What's wanted is the stiff part of a robot finger's end segment, which carries a soft pad moulded onto its palm side. Measure from the middle joint's axis, along the finger and toward the palm.

- The joint is a 2.5 mm pin, fixed in a fork 8.3 mm wide inside. This piece turns on it, and a return spring's loop hooks on the same pin, in the middle.
- A coupling link, 6.4 mm wide inside, holds a second 2.5 mm pin, 5.1 mm along and 5.4 mm palmward. This piece turns on that too.
- Tip and pad together end 48.5 mm along.
- 30 N on the pad near the end puts about 270 N on the link's pin.

The back is visible and gets knocked; the pad must not peel off. Three per hand, 4,500 a year.

I make the visible back in metal and leave the gripping side to the pad. Zinc die casting gives the curved shell and the small lugs in one shot, 4,500 times a year. It is chromed, and only the two pin holes are reamed, to 2.54 mm so that they turn freely.

From about 12 mm along, the shell is 1.1 mm thick and hollow toward the palm; nearer the joint it is solid. The pad's silicone fills the hollow, which keeps it from shifting sideways. It doesn't keep it from peeling: the hollow widens toward the palm, as the die needs, and has no undercut, and silicone doesn't stick to bare chrome. So the metal under the pad must be roughened and coated with a silicone primer before the pad is moulded on.

At the joint, two ears 8.1 mm across the outside fit the fork, with 5.7 mm between them for the spring's loop. Two narrower lugs reach forward to the link's pin. They start at 6.2 mm across and slim down with the draft, to about 1.3 mm each at the pin. The bearing stress there is 270/(2 × 1.3 × 2.5) = 42 MPa.

The model, in CadQuery:

```python
"""Finger tip."""

import math
import cadquery as cq

RUN = 0.04  # play of a pin in a reamed eye
PIN = 2.5
EYE = 2.4
DRAFT = 0.02  # of plain walls, as a slope
GAP = 0.1
FORK_TOP = 8.3
TONGUE = 6.2
TIP_PIN = (5.4, 5.1)
SPRING_SLOT, LUG_SLOT = 5.7, 3.1


def section(z, half, y0, y1, mid, power=2.6, draft=1.5, points=12):
    """An outline square to z: two superellipse halves that meet at y = mid and lean in from there by the draft."""
    edges = []
    for high in (y1 - mid, y0 - mid):
        inward = min(math.tan(math.radians(draft)) * abs(high), 0.6 * half)
        fine = []
        for k in range(401):
            t = k * math.pi / 400
            rise = abs(math.sin(t)) ** (2 / power) if 0 < k < 400 else 0
            across = (half - inward * rise) * math.copysign(abs(math.cos(t)) ** (2 / power), math.cos(t))
            fine.append(cq.Vector(across, mid + high * rise, z))
        run = [0]
        for a, b in zip(fine, fine[1:]):
            run.append(run[-1] + (b - a).Length)
        through, i = [fine[0]], 0
        for k in range(1, points):
            s = run[-1] * k / points
            while run[i + 1] <= s:
                i += 1
            through.append(fine[i] + (fine[i + 1] - fine[i]) * ((s - run[i]) / (run[i + 1] - run[i])))
        through.append(fine[-1])
        ends = [cq.Vector(-inward, side * high, 0).normalized() * (run[-1] / points) for side in (1, -1)]
        edges.append(cq.Edge.makeSpline(through, tangents=ends, parameters=list(range(points + 1)), scale=False))
    return cq.Wire.assembleEdges(edges)


def evenly(rows, count):
    """Rows at even steps, on curves that pass through the given ones and never overshoot them."""
    steps = [math.hypot(b[0] - a[0], max(abs(v - u) for u, v in zip(a[1:4], b[1:4]))) for a, b in zip(rows, rows[1:])]
    rates = [[(v - u) / h for u, v in zip(a, b)] for a, b, h in zip(rows, rows[1:], steps)]
    slopes = [rates[0], *([2 * p * q / (p + q) if p * q > 0 else 0 for p, q in zip(a, b)] for a, b in zip(rates, rates[1:])), rates[-1]]
    out = []
    for i in range(count):
        s, k = i * sum(steps) / (count - 1), 0
        while k < len(steps) - 1 and s > steps[k]:
            s, k = s - steps[k], k + 1
        t, h = s / steps[k], steps[k]
        out.append([
            (1 + 2 * t) * (1 - t) ** 2 * a + t * (1 - t) ** 2 * h * p + t * t * (3 - 2 * t) * b + t * t * (t - 1) * h * q
            for a, b, p, q in zip(rows[k], rows[k + 1], slopes[k], slopes[k + 1])
        ])
    return out


def body(rows, dome, wall=0.0, count=30):
    """A smooth solid through rows, closed round over the length of the dome. With a wall: the room inside it, which runs past the open end."""
    rows = [list(r) for r in rows]
    if wall:
        near = [(rows[max(k - 1, 0)], rows[min(k + 1, len(rows) - 1)]) for k in range(len(rows))]
        rows = [
            [r[0], *(r[i] + (-1) ** i * wall * math.hypot(1, (b[i] - a[i]) / (b[0] - a[0])) for i in (1, 2, 3)), r[4]]
            for r, (a, b) in zip(rows, near)
        ]
        reach = wall / (rows[1][0] - rows[0][0])
        rows[0] = [u - (v - u) * reach for u, v in zip(rows[0], rows[1])]
        rows[-1][0] -= wall
    z, half, y0, y1, mid = rows.pop()
    for f in (1, 0.99, 0.97, 0.93, 0.87, 0.8, 0.7, 0.6, 0.5, 0.4, 0.3, 0.2, 0.12):
        rows.append([z - (dome - wall) * (1 - math.sqrt(1 - f * f)), half * f, mid + (y0 - mid) * f, mid + (y1 - mid) * f, mid])
    return cq.Workplane(obj=cq.Solid.makeLoft([section(*r) for r in evenly(rows, count)]))


def side_plane(width):
    """The near side of a limb of that width, seen along x."""
    return cq.Workplane("YZ", origin=(-width / 2, 0, 0))


def slab(outline, width):
    """A limb's side outline, carried across the limb."""
    return side_plane(width).polyline(outline).close().extrude(width)


def bar(a, ra, b, rb, width):
    """Two discs and the band that touches both, carried across the limb."""
    heading, spread = math.atan2(b[1] - a[1], b[0] - a[0]), math.acos((ra - rb) / math.dist(a, b))

    def on(c, r, angle):
        return (c[0] + r * math.cos(heading + angle), c[1] + r * math.sin(heading + angle))

    return (
        side_plane(width)
        .moveTo(*on(a, ra, spread))
        .threePointArc(on(a, ra, math.pi), on(a, ra, -spread))
        .lineTo(*on(b, rb, -spread))
        .threePointArc(on(b, rb, 0), on(b, rb, spread))
        .close()
        .extrude(width)
    )


TIP_DOME, TIP_WALL, TIP_HEEL = 6, 1.1, 2.4
LUG_HEEL = ((0, TIP_HEEL - 0.1), (-5.4, TIP_HEEL))  # the lugs' underside, drafted from the parting
# z, half width, back, palm side, widest line; the fixed bend is at the fourth row
TIP_ROWS = (
    (-1, 6.5, -6.1, 6, -1.5),
    (7, 6.7, -8.2, 6.2, -1.5),
    (15, 6.1, -10, 5.3, -2),
    (23, 5.8, -11.2, 3.4, -3),
    (29, 5.7, -10.4, 2.8, -2.8),
    (37, 5.5, -8.3, 3.2, -1.4),
    (48.5, 5.3, -6.8, 3.8, -0.2),
)
length = 48.5


def tip_edge():
    """Where the metal back of the tip segment meets its pad, from the side."""
    last = TIP_ROWS[-1][4] - 0.7
    return [
        (-14, TIP_HEEL + 0.3),
        (-5.6, TIP_HEEL),
        (-3.2, 7.5),
        *((mid - 0.7, z) for z, _, _, _, mid in TIP_ROWS[2:-1]),
        (last, length - TIP_DOME),
        (last, length + 3),
    ]


def waisted(width, slope):
    """A wall of that width at y = 0. It grows by the slope away from the parting: toward the palm side, and below the heel toward the back too."""

    def outline(away):
        return [(side * (width / 2 + slope * away(y)), y) for side in (1, -1) for y in (-12, 0, 12)[::side]]

    return (
        cq.Workplane("XY", origin=(0, 0, TIP_HEEL))
        .polyline(outline(lambda y: y)).close().extrude(20)
        .polyline(outline(abs)).close().extrude(-20)
    )


def tip_lugs():
    """Two lugs for the coupling link, and outside them two ears for the pivot; the spring swings between the ears."""
    lug_width = TONGUE + 1
    lug = slab(
        [*LUG_HEEL[::-1], (TIP_PIN[0], TIP_PIN[1] - EYE), (6.8, 7), (2, 11.6), (-5.8, 11.9), (-5.8, TIP_HEEL + 0.1)],
        lug_width,
    ).union(side_plane(lug_width).center(*TIP_PIN).circle(EYE).extrude(lug_width))
    ear = bar((0, 0), EYE - GAP, (-3.6, TIP_HEEL + 1.2), 1.9, FORK_TOP).union(
        slab([(EYE - GAP, 0), (1.8, 7.5), (-5.4, 9), (-5.4, TIP_HEEL + 1.2)], FORK_TOP)
    )
    link_slot = slab(
        [(-8, -4), (10, -4), (10, 13), (-0.5, 4.4), (-3.5, TIP_HEEL), (-8, TIP_HEEL)], 2 * LUG_SLOT
    ).intersect(waisted(LUG_SLOT, DRAFT))
    return (
        ear.intersect(waisted(FORK_TOP - 2 * GAP, -DRAFT))
        .cut(waisted(SPRING_SLOT, DRAFT))
        .union(lug.intersect(waisted(TONGUE, -DRAFT)))
        .cut(link_slot)
    )


def tip_hollow():
    """The pad's silicone fills it. It widens toward the palm side, without an undercut."""
    return body(TIP_ROWS, TIP_DOME, TIP_WALL).intersect(
        slab([(-14, 12.3), (9, 11.5), (9, length + 3), (-14, length + 3)], 18)
    )


def tip_back():
    """All that lies behind the edge of the metal, less the hollow."""
    return slab([*tip_edge(), (-14, length + 3)], 20).cut(tip_hollow())


pin_holes = (
    side_plane(2 * FORK_TOP)
    .pushPoints([(0, 0), TIP_PIN])
    .circle((PIN + RUN) / 2)
    .extrude(2 * FORK_TOP)
)

result = body(TIP_ROWS, TIP_DOME).intersect(tip_back()).union(tip_lugs()).cut(pin_holes)
```
